Design the housing of a small underwater lamp for a sewer crawler. From the front it takes a 2 mm O-ring pressed to 1.55, a glass 25.8 x 3, a reflector 25.8 across and 13.2 high, and inside the reflector's foot a 23.2 mm LED board that gives off up to 2.4 W through its back.

A screwed bezel, 35 across with an M31 x 1 thread, closes the front; its skirt reaches 9 back from the mouth and seals on an O-ring behind the thread. The flat back sits on a 35 mm seat with an O-ring of 28 mean diameter. One central M4 screw enters it by 4.8; round it, in the seat, a 4 x 1.5 O-ring presses on the flat back and keeps water that follows the screw from the leads. These come in through a 6 mm grommet 9 off the axis. Hire crews will bang it about. 400 a year.

Heat and water decide this part. I turn it from 6061 bar, 35 across and 27 long, so the board lies on solid metal that carries its 2.4 W to the outside.

The bore is 26 across and 17.75 deep: 13.2 for the reflector, 3 for the glass and 1.55 for the pressed O-ring. The reflector stands on the floor and seats the glass, so the bezel can't crush the board. The floor is 9.25 thick, so the M4 thread, 6 deep with its pilot to about 7.1, stays blind and can't leak.

Four grooves, 1.5 wide and 1 deep, add about 800 mm² of cooling surface. Behind the M31 thread a relief 29.4 across takes the bezel's O-ring. The wall there is 1.7, the thinnest place, and the bezel's skirt covers it.

The part in build123d (millimetres):

```python
"""Lamp body."""

from build123d import *

DOWN = (0, 0, -1)
PITCH = {2: 0.4, 2.5: 0.45, 3: 0.5, 4: 0.7, 5: 0.8, 6: 1.0}
GROOVE = {1: (1.3, 0.75), 1.5: (2.0, 1.15), 2: (2.6, 1.55)}  # O-ring cord: width and depth of its groove
LAMP_BORE = 26
GLASS_T = 3
REFLECTOR_H = 13.2
LAMP_WIRE_R = 9
LAMP_WIRE_D = 6
LAMP_SEAL = GROOVE[2][1]
LAMP_DEPTH = LAMP_SEAL + GLASS_T + REFLECTOR_H  # the reflector stands on the bore's floor, round the board, and is the seat of the glass
SIDE_LAMP_R = 17.5
SIDE_LAMP_LEN = 27


def shape(corners):
    """A polygon; a third number rounds that corner."""
    points = [c[:2] for c in corners]
    if sum(a[0] * b[1] - a[1] * b[0] for a, b in zip(points, points[1:] + points[:1])) < 0:
        points.reverse()
    with BuildSketch() as s:
        Polygon(*points, align=None)
        for c in corners:
            if len(c) > 2:
                fillet(s.vertices().sort_by_distance((c[0], c[1], 0))[0], c[2])
    return s.sketch


def spin(profile, axis="z", mode=Mode.ADD):
    """Revolves (radius, place along the axis) corners."""
    revolve((Plane.XZ if axis == "z" else Plane.XY) * shape(profile), Axis.Z if axis == "z" else Axis.Y, mode=mode)


def seats(points, way):
    return [Location(Plane(p, z_dir=way)) for p in points]


def drill(points, way, d, depth):
    """Holes into the face that looks along way."""
    with Locations(*seats(points, way)):
        Cylinder(d / 2, depth, align=(Align.CENTER, Align.CENTER, Align.MAX), mode=Mode.SUBTRACT)


def tap(points, way, m, depth):
    """Blind tapped holes, with the pilot that the tap needs under its tip."""
    drill(points, way, m - PITCH[m], depth + 1.6 * PITCH[m])
    drill(points, way, m, depth)


BEZEL_THREAD, BEZEL_LEN = 31, 9
LAMP_FLOOR = SIDE_LAMP_LEN - LAMP_DEPTH
LAMP_BODY = [(0, 0), (SIDE_LAMP_R, 0), *[c for z in (3.5, 7, 10.5, 14) for c in ((SIDE_LAMP_R, z), (SIDE_LAMP_R - 1, z), (SIDE_LAMP_R - 1, z + 1.5), (SIDE_LAMP_R, z + 1.5))], (SIDE_LAMP_R, SIDE_LAMP_LEN - BEZEL_LEN - 0.2),
             (14.7, SIDE_LAMP_LEN - BEZEL_LEN - 0.2), (14.7, SIDE_LAMP_LEN - BEZEL_LEN + 1.8), (BEZEL_THREAD / 2, SIDE_LAMP_LEN - BEZEL_LEN + 1.8), (BEZEL_THREAD / 2, SIDE_LAMP_LEN - 0.7), (14.8, SIDE_LAMP_LEN),
             (LAMP_BORE / 2, SIDE_LAMP_LEN), (LAMP_BORE / 2, LAMP_FLOOR), (0, LAMP_FLOOR)]

with BuildPart() as p:
    spin(LAMP_BODY)
    tap([(0, 0, 0)], DOWN, 4, 6)
    drill([(-LAMP_WIRE_R, 0, 0)], DOWN, LAMP_WIRE_D, LAMP_FLOOR)

result = p.part
```
